- Holds an ultrasonic sensor at the right rear corner of a sweeper, looking straight back. 300 a year.
- Datum: x from the machine's middle, y ahead of the rear axle, z above the floor.
- Sensor: 20 mm body, 14 deep, with a 23 mm bezel that bears at y −324; axis at x 364, z 522. A 3 mm lead leaves at its back.
- Rear cover: its surface curves away forward. At z 522 it lies at y −297 for x 364 and −282 for x 397. Inboard of about x 353 it rounds off into a recess. The lead's 14 mm hole is at x 368.
- The seat must stay tight against rain, and survive a passing knock.

A square-on sensor on a slanting, curved cover needs a wedge between them, whose back matches the cover. At 300 a year that is a print in ABS, which bonds well to a plastic cover. It is built up from its flat outer face.

Outside it is a plain cylinder of 66 mm. The end wall is 3 mm with a 20 mm hole for the sensor, and behind it a 36 mm bore leaves room for body and lead.

The side wall is 15 mm thick, far more than strength asks, because it is also the foot: it gives a closed ring of glue on the curve.

Cut to the surface alone, the foot would run out in thin edges over the recess and at the outer corner. So it ends bluntly at y −296 on the inboard side and −286.5 on the outer.

A 10 mm wall would not close the ring. Its bore would reach inboard to x 341, but at y −296 the rounded cover only begins at x 342.9: a slit about 1.4 mm wide and 18 mm high would let rain from the recess into the bore. At the outer side the glue would be less than 3 mm wide. With 15 mm the foot laps the cover by 3 mm inboard and over 7 mm at the outer side, and the bore still clears the sensor and the lead's hole.

The model, in FreeCAD:

```python
"""Right boss."""

import math
import FreeCAD as App
import Part
from FreeCAD import Vector

Y = Vector(0, 1, 0)
FLANK_X, FLANK_Y, FLANK_Z, FLANK_RZ, FLANK_RY, FLANK_BLEND = 462, 250, 310, (1980, 3600), 5900, 54
TAIL_Y, TAIL_Z, TAIL_RZ, TAIL_RX, TAIL_BLEND = -319, 450, (1400, 20000), 6600, 27
BOND = 0.2
RECESS_HALF = 312
RECESS_Y = -205
RECESS_DRAFT = 18
RECESS_EDGE = 12
BOSS_X = 364
BOSS_Z = 522
BOSS_D = 66
BOSS_Y = -324
SONAR_D = 20
POD_WALL = 3
BOSS_WALL = 15  # so thick that the foot closes on the rounded cover all round
BOSS_LIPS = (-296, -286.5)


def crown(offset, radius):
    ahead, behind = radius if isinstance(radius, tuple) else (radius, radius)
    return offset * offset / (2 * (ahead if offset > 0 else behind))


def flank_x(y, z):
    return FLANK_X - crown(z - FLANK_Z, FLANK_RZ) - crown(y - FLANK_Y, FLANK_RY)


def tail_y(x, z):
    return TAIL_Y + crown(z - TAIL_Z, TAIL_RZ) + crown(x, TAIL_RX)


def onto(x, z):
    """The point of the tail's surface at x and z, where the tail blends into the right flank."""
    tail = tail_y(x, z)
    y = tail
    for _ in range(30):
        y = tail - TAIL_BLEND * math.log(1 - math.exp((x - flank_x(y, z)) / FLANK_BLEND))
    return Vector(x, y, z)


def lip_x(z):
    """Where the tail's surface meets the outer lip of the boss at z."""
    x, y = BOSS_X, BOSS_LIPS[1] + BOND
    for _ in range(30):
        x = flank_x(y, z) + FLANK_BLEND * math.log(1 - math.exp((tail_y(x, z) - y) / TAIL_BLEND))
    return x


def tail_form():
    """The tail round the right boss, with the drafted side of its recess."""
    # one row of points runs along the outer lip, so the trimmed face ends on a line of its surface
    start, heights = 310, range(470, 576, 5)
    rows = [[onto(start + (lip_x(z) - start) * k / 16, z) for z in heights] for k in range(21)]
    surface = Part.BSplineSurface()
    surface.interpolate(rows)
    form = surface.toShape().extrude(Y * 80)

    slope, reach = math.tan(math.radians(RECESS_DRAFT)), 140
    corners = [
        Vector(300, RECESS_Y, 460),
        Vector(RECESS_HALF, RECESS_Y, 460),
        Vector(RECESS_HALF + reach * slope, RECESS_Y - reach, 460),
        Vector(300, RECESS_Y - reach, 460),
    ]
    recess = Part.Face(Part.makePolygon(corners + corners[:1])).extrude(Vector(0, 0, 130))
    form = form.cut(recess).Solids[0]

    lip = [e for e in form.Edges
           if e.BoundBox.ZLength > 100 and e.CenterOfMass.x < 350 and e.CenterOfMass.y < -280]
    return form.makeFillet(RECESS_EDGE, lip)


def make_right_boss():
    seat = Vector(BOSS_X, BOSS_Y, BOSS_Z)
    boss = Part.makeCylinder(BOSS_D / 2, 80, seat, Y)
    boss = boss.cut(Part.makeCylinder(BOSS_D / 2 - BOSS_WALL, 80, seat + Y * POD_WALL, Y))
    boss = boss.cut(tail_form().translated(Vector(-BOND / 2, -BOND, 0)))
    for x, y in zip((BOSS_X - 10, BOSS_X + BOSS_D), BOSS_LIPS):
        corner = Vector(x - 2 * BOSS_D, y, BOSS_Z - BOSS_D)
        boss = boss.cut(Part.makeBox(2 * BOSS_D, BOSS_D, 2 * BOSS_D, corner))
    boss = boss.cut(Part.makeCylinder(SONAR_D / 2, 2 * POD_WALL, seat - Y * POD_WALL, Y))
    return boss.removeSplitter()


result = make_right_boss()
Part.show(result)
```
